The flight controller of an eight-rotor drone measures motion, so it must be shielded from rotor vibration. In hover the rotors turn at about 67 Hz. This part joins the controller to four soft mounts.
- Datum: centre of the controller, x along its length.
- Controller: 94 x 44 mm, 78 g, with M3 screws 6 mm long through 3 mm ears at x = ±51, y = 0.
- Mounts: 15 mm in diameter, 1 N/mm each, with M3 threads, centred at x = ±64, y = ±18.
- A circuit board with upright plugs lies below; leads rise beside this part from y = ±33 outward.
- The controller must be removable from above.
- Ten a year.

A flat plate is all this needs: 3 mm 6061, laser-cut, with the two controller threads tapped straight into it. A 6 mm screw through a 3 mm ear then ends flush below, clear of the board, and no nuts are needed.

The outline is 144 x 52 mm. That leaves 8 mm from each mount's centre to the edges, and the 8 mm corner radius follows the mount. At y = ±26 it stays clear of the rising leads.

A 76 x 30 mm opening under the controller saves about 18 g. The plate then weighs about 42 g, 120 g with the controller. On 4 N/mm that bounces at √(4000/0.12)/2π = 29 Hz, less than half the hover speed, so the mounts isolate.

The model, in OpenSCAD:

```openscad
// Avionics tray.

$fn = 96;

M3_CLEAR = 3.4;
PLATE_T = 3;
CONTROLLER_SIZE = [94, 44, 17];
MODULE_EAR = 4;
DAMPERS = [for (a = [1, -1], b = [1, -1]) [a * 64, b * 18]];
AVIONICS_SIZE = [144, 52];
SIDES = [1, -1];
eps = 0.01;

// The two screw places of a module of that length.
function ears(length) = [for (s = SIDES) [s * (length / 2 + MODULE_EAR), 0]];

AVIONICS_TAPS = ears(CONTROLLER_SIZE[0]);

module rounded_rectangle(size, r) {
    offset(r = r)
        square([size[0] - 2 * r, size[1] - 2 * r], center = true);
}

module round_holes(points, d) {
    for (p = points)
        translate([p[0], p[1], -eps])
            cylinder(d = d, h = PLATE_T + 2 * eps);
}

difference() {
    linear_extrude(height = PLATE_T)
        rounded_rectangle(AVIONICS_SIZE, 8);
    translate([0, 0, -eps])
        linear_extrude(height = PLATE_T + 2 * eps)
            rounded_rectangle([76, 30], 8);
    round_holes(DAMPERS, M3_CLEAR);
    round_holes(AVIONICS_TAPS, 3);
}
```
